The main slab of a floating instrument table. Positions in mm from its centre.

- On top: a removable cover, 750 x 900 with 10 mm corner radii, held by M6 screws at (±350, 0) and (±350, ±400). Nothing may stand up under it.
- Below: four support plates at (±275, ±340), each with four M6 screws on a 178 square, reaching 12 in.
- M10 lock nuts on those supports, at (±350, ±265) and (±200, ±415), must be reached by socket from above.
- Below: a stiffening box with M6 threads at (±210, ±148), (±320, ±148), (±358, ±55), (±148, ±55), (±148, ±247.5), (±148, ±357.5), (±55, ±433) and (±55, ±148).
- Payload 2.5 kN. Mass 100 to 130 kg, to steady the table.
- Lifted on by crane, cover off.
- 100 a year.

The cover fixes the outline and the mass fixes the thickness: 750 x 900 x 22 mm of S235 weighs 117 kg before drilling. Alone, over the 680 mm between supports, it would sag about 0.12 mm under 2.5 kN at mid-span, and the box reduces that.

The blank is laser cut and stress relieved, so that it stays flat when both faces are milled. All holes are then cut from above in one set-up.

The 32 box screws sit in counterbores 8 mm deep, with their heads 2 mm below the surface. Holes of 24 mm let a socket down to the lock nuts. The support screws have M6 threads right through; the cover's are blind, with 11 mm of thread.

Four M12 threads at 560 x 400 mm take lifting eyes and vanish under the cover. The lower edge is chamfered 0.5 mm all round, where hands grip. A chamfer along the straight sides alone would run out at the rounded corners and leave about 9 mm of edge sharp at each.

CAD program (build123d, mm):

```python
"""Top plate."""

from math import radians, sqrt, tan
from build123d import *

TOP_W = 750
TOP_D = 900
TOP_CORNER_R = 10
PLATE_T = 22
FACE_SCREW, FACE_SCREW_X, FACE_SCREW_Y = 6, 350, 400
FACE_THREAD_L = 11
FACE_SCREWS = [(x, y) for x in (FACE_SCREW_X, -FACE_SCREW_X) for y in (-FACE_SCREW_Y, 0, FACE_SCREW_Y)]
EYE_THREAD, EYE_PITCH_X, EYE_PITCH_Y = 12, 560, 400  # holes for lifting eyes, under the face sheet
BOX_W = 740
BOX_D = 890
BOX_ARM = 320
BOX_WALL = 2
BOX_INSIDE = BOX_ARM - 2 * BOX_WALL
RAIL_W = 20
RAIL_SCREW_PITCH = 110
BOX_SCREW, BOX_SCREW_SINK = 6, 8  # the box's screws lie under the face sheet
LEG_X, LEG_Y = 275, 340
PAD_BOLT_PITCH = 178
TOP_SCREW = 6
STUD_OFFSET = 75
STUD_NUT_HOLE = 24
STUD_R = STUD_OFFSET * sqrt(2)
LUG_ANGLES = (45, 225)
WELL_THREAD = 32
CAP_THREAD = 24
R18, R18_PITCH, R14, R14_PITCH = 9.73, 0.907, 13.16, 1.337  # taper pipe threads R 1/8 and R 1/4, ISO 7-1
PITCH = {3: 0.5, 4: 0.7, 5: 0.8, 6: 1, 8: 1.25, 10: 1.5, 12: 1.75, 16: 2, CAP_THREAD: 1, WELL_THREAD: 1.5, R18: R18_PITCH, R14: R14_PITCH}
TAP_DRILL = {3: 2.5, 4: 3.3, 5: 4.2, 6: 5, 8: 6.8, 10: 8.5, 12: 10.2, 16: 14, CAP_THREAD: 23, WELL_THREAD: 30.5, R18: 8.6}
EDGE = 0.5
CLEAR = {3: 3.4, 4: 4.5, 5: 5.5, 6: 6.6, 8: 9}
COUNTERBORE = {5: 10, 6: 11}
DOWN = (Align.CENTER, Align.CENTER, Align.MAX)


def drilled(d, depth):
    """A blind hole with the drill's point, down from the current locations."""
    Cylinder(d / 2, depth, align=DOWN, mode=Mode.SUBTRACT)
    with Locations((0, 0, -depth)):
        Cone(0, d / 2, d / 2 / tan(radians(59)), align=DOWN, mode=Mode.SUBTRACT)


def tapped(d, depth):
    """A blind tapped hole, drilled three pitches deeper than its thread."""
    Cylinder(d / 2, depth, align=DOWN, mode=Mode.SUBTRACT)
    drilled(TAP_DRILL[d], depth + 3 * PITCH[d])


def square(pitch_x, pitch_y):
    return [(sx * pitch_x / 2, sy * pitch_y / 2) for sx, sy in ((1, -1), (1, 1), (-1, 1), (-1, -1))]


def box_cell(turn, inner, outer):
    """The middle of an arm's floor, and the top of the rail on each of its three walls and on the partition at its root."""
    arm, middle, side = Rot(0, 0, turn), (inner + outer) / 2, (BOX_INSIDE - RAIL_W) / 2
    across = [arm * Pos(x, 0) * Rot(0, 0, 90) for x in (outer - BOX_WALL - RAIL_W / 2, side)]
    return arm * Pos(middle, 0) * Rot(0, 0, 90), [arm * Pos(middle, -side), arm * Pos(middle, side), *across]


BOX_CELLS = [box_cell(turn, BOX_ARM / 2, length / 2) for turn, length in ((-90, BOX_D), (90, BOX_D), (0, BOX_W), (180, BOX_W))]
RAILS = [rail for _, rails in BOX_CELLS for rail in rails]
BOX_SCREWS = [rail * hole for rail in RAILS for hole in GridLocations(RAIL_SCREW_PITCH, 0, 2, 1)]
CORNERS = [Pos(x, y, 0) * Rot(0, 0, 90 * k) for k, (x, y) in enumerate(square(2 * LEG_X, 2 * LEG_Y))]
STUDS = [corner * Rot(0, 0, angle) * Pos(STUD_R, 0, 0) for corner in CORNERS for angle in LUG_ANGLES]

with BuildPart() as plate:
    with BuildSketch():
        RectangleRounded(TOP_W, TOP_D, TOP_CORNER_R)
    extrude(amount=PLATE_T)
    chamfer(plate.edges().group_by(Axis.Z)[0], EDGE)  # where hands grip it, round the corners too
    with Locations(*STUDS):
        Hole(STUD_NUT_HOLE / 2)
    with Locations(Plane.XY.offset(PLATE_T)), Locations(*FACE_SCREWS):
        tapped(FACE_SCREW, FACE_THREAD_L)
    with GridLocations(2 * LEG_X, 2 * LEG_Y, 2, 2), GridLocations(PAD_BOLT_PITCH, PAD_BOLT_PITCH, 2, 2):
        Hole(TOP_SCREW / 2)
    with GridLocations(EYE_PITCH_X, EYE_PITCH_Y, 2, 2):
        Hole(EYE_THREAD / 2)
    with Locations((0, 0, PLATE_T)), Locations(*BOX_SCREWS):
        CounterBoreHole(CLEAR[BOX_SCREW] / 2, COUNTERBORE[BOX_SCREW] / 2, BOX_SCREW_SINK)

result = plate.part
```
